- Purpose: one of two bearings for the hinge of a tipping parcel tray. It hangs under a robot's deck.
- Datum: the hinge axis and the block's inboard face.
- Deck: 3 mm plate, its flat underside 22.5 mm above the axis; reachable from above with a hex key.
- Bearing: bought flanged polymer bush for a 10 mm shaft, 12 mm outside, 14 mm long under a flange 18 mm across and 1 mm thick. The flange lies on the inboard face.
- A tray arm turns against the flange, and a ring on the shaft runs against the block's outboard face.
- Loads: 150 N across the axis in any direction, 30 N along it; 45° swings in 0.5 s, all day.
- 80 pieces a year; indoors, dusty.

A small pedestal does this job, milled from 6061 flat bar and reamed for the bush. It is 14 mm thick, so that the bush is held over its full length; the pressure on it is only 150/(10 x 15) = 1 MPa.

The foot is 36 mm wide and takes two M5 screws from above, 12.5 mm either side of the axis. A sideways pull of 150 N at 22.5 mm below the deck gives 3.4 N m, or about 135 N in one screw. The threads are 11 mm deep and blind, and they end short of the bush's bore. At that spacing they also keep 3 mm of metal to the block's sides.

Under the bush 6 mm of metal remains, and the free corners are rounded to 12 mm. The bore has a 0.5 mm lead-in on the inboard face, where the bush is pressed in. Since the block is symmetrical about its bore, the same piece serves both ends of the hinge.

The model, in OpenSCAD:

```openscad
// Hinge block, drawn upside down about the hinge axis: the deck lies at -y, and the inboard face is z = 0.

$fn = 96;

EPS = 0.01;
SIDES = [-1, 1];
FAR = 600;
PITCH = [[2.5, 0.45], [3, 0.5], [4, 0.7], [5, 0.8], [6, 1]];
LEAD_IN = 0.5;
PLATE = 3;
TOP_Z = 183;
WALL = 2.5;
TAPE = 0.5;
SHELL_OUT = WALL + TAPE;
SHELL_IN = SHELL_OUT + WALL;
LIP_PLAY = 1;
DECK_TOP = TOP_Z - SHELL_IN - 2 * LIP_PLAY;
DECK_Z = DECK_TOP - PLATE;
HINGE_Z = 150;
HINGE_BUSH = [10, 12, 15, 18];
HINGE_BLOCK = [36, 14];
HINGE_SCREW_Y = 12.5;

width = HINGE_BLOCK[0];
thickness = HINGE_BLOCK[1];
height = DECK_Z - HINGE_Z;
bush = HINGE_BUSH;
screw_x = HINGE_SCREW_Y;

module bore(d, depth = FAR) {
    translate([0, 0, -depth])
        cylinder(h = depth + EPS, d = d);
}

// A blind thread, drilled three pitches deeper.
module tapped(d, depth) {
    pitch = lookup(d, PITCH);
    bore(d, depth);
    bore(d - pitch, depth + 3 * pitch);
}

module lead_in(d, size = LEAD_IN) {
    translate([0, 0, -size])
        cylinder(h = size + EPS, r1 = d / 2, r2 = d / 2 + size + EPS);
}

// A pedestal about its bore, with the foot at -y.
module block_outline(width, height, radius) {
    hull() {
        translate([-width / 2, -height])
            square([width, height]);
        for (s = SIDES)
            translate([s * (width / 2 - radius), 0])
                circle(r = radius);
    }
}

difference() {
    translate([0, 0, -thickness])
        linear_extrude(height = thickness)
            block_outline(width, height, bush[1]);
    bore(bush[1]);
    lead_in(bush[1]);
    for (s = SIDES)
        translate([s * screw_x, -height, -thickness / 2])
            rotate([90, 0, 0])
                tapped(5, 11);
}
```
